The 200 A tap of a flooded-vault fuse canister is a bushing well moulded in soft rubber. The bushing insert pushed into it would swell the rubber, so this part holds the well to size from outside. Heights are from the canister's axis, and the well stands square to it.

- The well's cavity runs from 61 to 134 mm, 38 mm across at the floor and 44 mm at the mouth.
- The rubber outside has a neck 63.4 mm across from 69 to 117 mm, and a head 65 mm across from there to the top.
- Under the neck is a shoulder 65 mm across, then a boss 70 mm across below 66 mm.
- The part goes on over the head, by hand or with a simple press, and must then stay on by itself.
- The rubber's outer skin is earthed.
- Service is at −30 to +65 °C under 2 m of water.
- 1,500 are needed a year.

What matters is stiffness in the hoop direction and no rust under water. Wound glass-epoxy tube gives both, since its fibres run round the well, and it only has to be sawn to length, so there is no tooling to pay for. It carries no current and can lie on the earthed rubber as an insulator.

The bore is 63 mm, which grips the neck by 0.2 mm on the radius. On its way down the sleeve squeezes the head by 1 mm on the radius; the head then springs out above it and keeps it from sliding off. At 45 mm long in a 48 mm neck, the sleeve leaves 3 mm free, so a slightly long cut still lets the head open. With a 2 mm wall the outside is 67 mm, which stays within the 70 mm boss below.

The part in build123d (millimetres):

```python
"""Well sleeve. x runs up the well from the sleeve's lower end, which sits 69 mm above the canister's axis."""

from build123d import *

sleeve_length = 45
sleeve_r = 33.5
sleeve_wall = 2


def outline(points):
    """A sketch through (u, v), or (u, v, radius) where the corner is round."""
    with BuildSketch() as sketch:
        Polygon(*[p[:2] for p in points], align=None)
        for u, v, radius in (p for p in points if len(p) == 3):
            fillet(sketch.vertices().sort_by_distance((u, v, 0))[0], radius)
    return sketch.sketch


profile = [(0, sleeve_r - sleeve_wall), (0, sleeve_r), (sleeve_length, sleeve_r), (sleeve_length, sleeve_r - sleeve_wall)]
plane = Plane.XY

with BuildPart() as part:
    with BuildSketch(plane):
        add(outline(profile))
    revolve(axis=Axis(plane.origin, plane.x_dir))

result = part.part
```
